- Carries a truck's 24 V power electronics on the front of a steel bulkhead. 200 a year.
- Datum: x to the right of the truck's centreline, seen from the nose; z from the floor.
- The bulkhead has M6 threads at x = -135 and 300, z = 515 and 640.
- Units (footprint, height, M5 hole spacing): inverter 170 × 140, 70, 184 × 120; steering drive 130 × 80, 40, 144 × 60; four contactors 46 × 60, 70, 60; two fuses 66 × 32, 30, 80; busbar 150 × 30, 30, 164; fuse block 70 × 50, 30, 84; converter 100 × 60, 35, 114.
- The inverter sheds about 100 W, which must reach the bulkhead.
- A motor, 150 mm in diameter, turns on an axis 150 mm ahead of the bulkhead at x = 0, up to z = 610. A 128 mm brake on top of it reaches z = 658.
- Room: x = -165 to 330, z = 490 to 825; below z = 505 it is only 30 mm deep.
- Units are wired and tested on the bench first.

Heat and bench wiring point to one flat aluminium plate, 465 × 315 mm. I use 5052 at 6.35 mm: it spreads the inverter's heat, and M5 still has more than a diameter of thread, so all 26 unit screws go in from the front. The plate is laser-cut, tapped and left bare, because paint would hold the heat back from the bulkhead.

The motor sorts the units by height. Its surface is 75 mm from the bulkhead, and a 70 mm unit on this plate stands 76 mm out. So contactors and inverter go in the upper rows, above the motor. Converter and fuse block, 35 mm or less, go behind motor and brake; busbar and steering drive stand to its right.

All four fixing screws are in the lower half, where the bulkhead has its threads. Behind the inverter the contact depends on flatness, so its temperature is to be tested.

The model, in CadQuery:

```python
"""Power panel. x is the brief's x, and y is its height z; the back lies on z = 0, against the bulkhead, and the thickness runs toward the nose."""

import cadquery as cq

T6 = 6.35
CLEAR = {3: 3.4, 4: 4.5, 5: 5.5, 6: 6.6, 8: 9, 10: 11, 12: 13.5, 16: 17.5}  # ISO 273 medium
SIDES = (-1, 1)
PANEL, PANEL_SCREWS = (-150, 315, 500, 815), [(x, z) for x in (-135, 300) for z in (515, 640)]
UNITS = {
    "Traction inverter": ((170, 140, 70), [(205, 735)]),
    "Steering drive": ((130, 80, 40), [(200, 570)]),
    "Contactor": ((46, 60, 70), [(66, 770), (66, 690), (-16, 770), (-16, 690)]),
    "Branch fuse": ((66, 32, 30), [(-102, 770), (-102, 690)]),
    "Minus busbar": ((150, 30, 30), [(200, 637)]),
    "Fuse block": ((70, 50, 30), [(0, 625)]),
    "Converter": ((100, 60, 35), [(-60, 560)]),
    "Computer": ((150, 130, 55), [(-372, 240)]),
    "Safety controller": ((150, 110, 65), [(-372, -262)]),
}


def grid(dx, dy, x=0, y=0):
    return [(x + a * dx / 2, y + b * dy / 2) for a in SIDES for b in SIDES]


def unit_screws(name):
    """The unit's mounting holes, in ears at its ends."""
    long, wide, _ = UNITS[name][0]
    return grid(long + 14, wide - 20) if wide > 70 else [(s * (long / 2 + 7), 0) for s in SIDES]


def unit_holes(*names):
    return [(x + u, y + v) for name in names for x, y in UNITS[name][1] for u, v in unit_screws(name)]


PANEL_UNITS = ("Traction inverter", "Steering drive", "Contactor", "Branch fuse", "Minus busbar", "Fuse block", "Converter")

window_x, window_z = (PANEL[0] + PANEL[1]) / 2, (PANEL[2] + PANEL[3]) / 2
panel = (
    cq.Workplane("XY")
    .moveTo(window_x, window_z)
    .rect(PANEL[1] - PANEL[0], PANEL[3] - PANEL[2])
    .extrude(T6)
    .edges("|Z")
    .fillet(8)
    .faces(">Z")
    .workplane(origin=(0, 0, 0))
    .pushPoints(PANEL_SCREWS)
    .hole(CLEAR[6])
    .pushPoints(unit_holes(*PANEL_UNITS))
    .hole(5)
)

result = panel
```
